Inside each track of our robot, two plastic guide strips carry the chains' upper run. The inner strip is held against the hull; the outer one needs carrying from it, at two points. Design that link.

Taking the inner strip's outward face as zero, the outer strip's inward face lies at 97.4 mm. Both strips are 6 mm thick with 6.6 mm holes. An M6 screw from the hull passes the inner strip and reaches 10.2 mm beyond it. Another M6 comes from outside and reaches 12.4 mm inward.

The slats' backs pass 27 mm above the screws' axis. The chains' side plates hang lower: beside the strips, over the link's ends, they pass 12.2 mm above it. Each link carries about 4.4 N of track; allow five times that for jolts. Mud and water reach everything here. We need 80 a year.

With a screw from each end, the link can be a plain round post: 16 mm aluminium bar, faced to 97.4 mm, chamfered and tapped M6 at both ends.

The load is light. 22 N at the outer strip's middle, 100 mm out, is 2.2 N m, and bends the bar to 2,200 / 402 = 5.5 MPa. The diameter therefore serves the joint. The end face must press on soft plastic round a 6.6 mm hole, and 16 mm, less the chamfer, leaves a ring about 4 mm wide. It also stays 12.2 - 8 = 4.2 mm below the chains' plates, and 19 mm below the slats; a much thicker bar would foul the chains.

The threads are 16 mm deep, for screws that enter 10.2 and 12.4 mm, so neither bottoms before it clamps. Both ends are the same, and the post can't be fitted the wrong way round. Plastic creeps under a screw, so the joints need retightening at service.

The model, in build123d:

```python
"""Guide post."""

from build123d import *

PITCH = {2.5: 0.45, 3: 0.5, 4: 0.7, 5: 0.8, 6: 1, 8: 1.25}  # metric coarse
LEAD = 0.5
TAB_REACH = 12.7
RIVET_X = 39
CHAIN_X = RIVET_X + TAB_REACH
GUIDE_T = 6
POST_D = 16
POST_L = 2 * CHAIN_X - GUIDE_T
DOWN = (Align.CENTER, Align.CENTER, Align.MAX)
SIDES = (-1, 1)


def at(origin, z_dir=(0, 0, 1), x_dir=None):
    return Plane(origin=origin, z_dir=z_dir, x_dir=x_dir).location


def tapped(d, depth):
    """A blind tapped hole at each current location, drilled three pitches deeper."""
    Cylinder(d / 2, depth, align=DOWN, mode=Mode.SUBTRACT)
    Cylinder(round(d - PITCH[d], 1) / 2, depth + 3 * PITCH[d], align=DOWN, mode=Mode.SUBTRACT)


def half_section(*corners):
    """Half the section of a turned piece from its corners (diameter, z); a third number chamfers that corner."""
    points, out = [Vector(c[0] / 2, c[1]) for c in corners], []
    for k, (p, corner) in enumerate(zip(points, corners)):
        out += [p + (points[(k + way) % len(points)] - p).normalized() * corner[2] for way in SIDES] if len(corner) > 2 else [p]
    with BuildSketch(Plane.XZ) as section:
        with BuildLine():
            Polyline(*out, close=True)
        make_face()
    return section.sketch


with BuildPart() as post:
    revolve(half_section((0, 0), (POST_D, 0, LEAD), (POST_D, POST_L, LEAD), (0, POST_L)), Axis.Z)
    with Locations((0, 0, POST_L), at((0, 0, 0), (0, 0, -1))):
        tapped(6, 16)

result = post.part
```
